- Upright post of an implement's A-frame; it carries the yoke for the tractor's top link.
- Datum: the post's foot, welded to a 10 mm steel base plate.
- Two 50.8 mm square braces meet its left and right sides between 173 and 245 mm up.
- Two 8 mm yoke plates are welded to the same sides and lean forward at 50 degrees. Their rear ends lie between 251 and 283 mm up, and should bear fully on the post.
- The yoke is 52 mm wide inside at the pin.
- The link pulls forward with 2,600 N, 392 mm above the foot.
- Left out in the rain and frost; 1,500 needed a year.

Forward bending at the foot settles the section: 2,600 N × 392 mm = 1,020 Nm. A 50.8 mm square S355 tube with a 3.2 mm wall has a modulus of about 8,650 mm³, so it sees 118 MPa even if the braces take nothing.

The same width nearly makes the yoke. Plates welded to its sides start 50.8 mm apart and need only a slight splay to reach 52 mm.

At 302 mm the post ends 19 mm above the yoke plates' rear ends, so these ends lie wholly on its sides. Both ends are sawn square.

The top is open and rain gets in. An 8 mm hole 10 mm above the foot lets out all but the last 6 mm. It is drilled in the middle of one side wall, where forward bending causes almost no stress. The post is powder coated after welding.

CAD program (FreeCAD, mm):

```python
"""Mast."""

import FreeCAD as App
import Part
from FreeCAD import Vector

TUBE, WALL, TUBE_R = 50.8, 3.2, 5
MAST_H = 302
VENT_D, DRAIN_AT = 8, 10


def rounded_bar(side, radius, length):
    bar = Part.makeBox(side, side, length, Vector(-side / 2, -side / 2, 0))
    upright = [e for e in bar.Edges if abs(e.tangentAt(e.FirstParameter).z) > 0.99]
    return bar.makeFillet(radius, upright)


def square_tube(side, wall, radius, length):
    bore = side - 2 * wall
    outer = rounded_bar(side, radius, length)
    inner = rounded_bar(bore, radius - wall, length)
    return outer.cut(inner)


drain = Part.makeCylinder(
    VENT_D / 2, 2 * WALL, Vector(TUBE / 2, 0, DRAIN_AT), Vector(-1, 0, 0)
)
mast = square_tube(TUBE, WALL, TUBE_R, MAST_H).cut(drain)  # lets rain out

result = mast
Part.show(result)
```
